- When a mower's hanging deck meets a hump, this part must touch the ground before the blades do, and slide the deck up over it.
- It sits under the lower edge of the deck's side, a 3 mm steel plate. Datum: the middle of that edge.
- The edge is level for 389 mm each way, then rises 20 mm over the last 60 mm at both ends. The corners are rounded to 8 mm.
- The blades cut 1 mm above the level part of the edge.
- The tracks run 55 mm outside the plate's middle.
- Load: the deck's whole weight, 1.3 kN, on one stone, with the machine moving at 4 km/h either way.
- Abrasive soil and wet grass. 600 a year.

A bare 3 mm edge would dig into turf, and the blades run only 1 mm above it. A flat strip under the edge cures both. It is 25 mm wide and 4 mm thick, so its sole lies 5 mm below the blades.

The strip is cut by laser from S355 and bent up once near each end, at 8 mm inside radius, to follow the deck's side. The ramps rise at about 18 degrees and let the deck climb in either direction.

The strip overhangs the plate by 11 mm on each side. A stone under its very edge, spread over 50 mm of length, gives 1300 x 11 / 133.3 = 107 MPa, under a third of the steel's yield. The strip stays about 43 mm clear of the track. It is welded along the deck's side and coated with it.

CAD program (OpenSCAD, mm):

```openscad
// Skid. Its top is z = 0, under the deck's side.

$fn = 96;

DECK_T = 3;
DECK_BEND_R = 3;
DECK_HALF = 526;
DECK_R = 1400;  // radius of its ends
DECK_REACH = 549;  // their distance from its middle
DECK_FLAT = DECK_HALF - DECK_T - DECK_BEND_R;
DECK_CORNER = DECK_REACH - DECK_R + sqrt(pow(DECK_R, 2) - pow(DECK_FLAT, 2));
SKID_W = 25;
SKID_T = 4;
SKID_RAMP = 60;
SKID_RISE = 20;  // the soles lie 5 under the blades

SKID_BEND_R = 2 * SKID_T;  // inside radius
SKID_ANGLE = atan(SKID_RISE / SKID_RAMP);
SKID_BEND = DECK_CORNER - SKID_RAMP - SKID_BEND_R * tan(SKID_ANGLE / 2);  // centre of the bend

// Points of an arc about (u, SKID_BEND_R).
function arc(u, r, from, to) =
    let (steps = ceil($fn * abs(to - from) / 360))
    [for (i = [0:steps])
        let (a = from + (to - from) * i / steps)
        [u + r * cos(a), SKID_BEND_R + r * sin(a)]];

// The section of the bent sheet, with square-cut ends.
module section() {
    outside = SKID_BEND_R + SKID_T;
    end_u = DECK_CORNER + SKID_T * sin(SKID_ANGLE);
    end_v = SKID_RISE - SKID_T * cos(SKID_ANGLE);
    polygon(concat(
        arc(-SKID_BEND, outside, -90 - SKID_ANGLE, -90),
        arc(SKID_BEND, outside, -90, -90 + SKID_ANGLE),
        [[end_u, end_v], [DECK_CORNER, SKID_RISE]],
        arc(SKID_BEND, SKID_BEND_R, -90 + SKID_ANGLE, -90),
        arc(-SKID_BEND, SKID_BEND_R, -90, -90 - SKID_ANGLE),
        [[-DECK_CORNER, SKID_RISE], [-end_u, end_v]]
    ));
}

module skid() {
    rotate([90, 0, 90])
        linear_extrude(height = SKID_W, center = true)
            section();
}

skid();
```
